Three of these carry each folding light stand, so 150,000 are needed a year, for outdoor use and at low weight. From the top rivet's axis as datum, the leg straddles a hub lug 19.5 mm wide that reaches 11 mm round the 5 mm rivet, and ends in a rubber foot 498 mm down; a second 5 mm rivet, 230 mm down and 6.5 mm away from the mast, holds a brace 2 mm thick and 15 mm wide between two spacers of 8.6 mm, and most of the brace must disappear into the leg when it folds against the mast. It opens to 75 degrees from the mast, where 40 N on the foot bends it with 10.3 N m at the brace rivet.

An open channel lets the brace in, gives the hub lug two cheeks to sit between, and can be made from strip in one progressive die, which 150,000 a year pays for. The steel is DC01, 1 mm thick, powder coated.

The channel is 22 mm wide outside, so 20 mm inside takes the lug and the 19.2 mm stack of brace and spacers. It is 25 mm deep. Through the brace rivet's holes the section modulus is about 240 mm³: 10,300 / 240 = 43 MPa. The open side faces the mast, and the foot's load puts its free edges in tension, so they do not buckle.

Round the top rivet the sides deepen by 3 mm into ears, which leaves 4.8 mm of steel beyond the 5.3 mm hole. The back corners have an 8 mm radius, and the back runs on to a tip 18 mm above the rivet, over the lug.

The part in CadQuery (millimetres):

```python
"""Leg."""

import cadquery as cq

RIVET_HOLE = 5.3
LEG_L, LEG_W, LEG_R = 498, 22, 8
LEG_T = 1
LEG_EDGE, LEG_BACK = -4.5, 20.5
EAR_EDGE, EAR_TOP, EAR_L, EAR_RUN, EAR_R, TIP_TOP = -7.5, 9, 18, 4, 6, 18
KNEE_OUT, KNEE_DOWN = 6.5, 230  # the brace's rivet


def leg_outline(grow, edge):
    """The filled section of a leg, grown all round its back, with its open side at edge."""
    return (
        cq.Workplane("XY", origin=(edge, 0, -LEG_L))
        .box(LEG_BACK + grow - edge, LEG_W + 2 * grow, LEG_L + TIP_TOP, centered=(False, True, False))
        .edges("|Z").edges(">X")
        .fillet(LEG_R + grow)
    )


bend = cq.Vector(LEG_BACK - LEG_R, LEG_W / 2 - LEG_R, EAR_TOP)

# The sides widen into ears round the top rivet
side = (
    cq.Workplane("XZ")
    .polyline([(EAR_EDGE, EAR_TOP), (EAR_EDGE, -EAR_L), (LEG_EDGE, -EAR_L - EAR_RUN), (LEG_EDGE, -LEG_L),
               (LEG_BACK, -LEG_L), (LEG_BACK, TIP_TOP), (bend.x, TIP_TOP), (bend.x, EAR_TOP)])
    .close()
    .extrude(-LEG_W)
    .edges("|Y").edges("<X").edges(">Z")
    .fillet(EAR_R)
)
rivet_holes = (
    cq.Workplane("XZ")
    .pushPoints([(0, 0), (KNEE_OUT, -KNEE_DOWN)])
    .circle(RIVET_HOLE / 2)
    .extrude(-LEG_W)
)

# The back runs out to a tip over the lug
quadrant = (
    cq.Workplane("XY", origin=bend.toTuple())
    .moveTo(-LEG_W, 0)
    .rect(LEG_W, LEG_W, centered=False)
    .twistExtrude(TIP_TOP - EAR_TOP, -90)
)

leg = (
    leg_outline(0, EAR_EDGE)
    .cut(leg_outline(-LEG_T, EAR_EDGE))
    .intersect(side.cut(rivet_holes))
    .cut(quadrant)
    .mirror("XZ", union=True)
)

result = leg
```
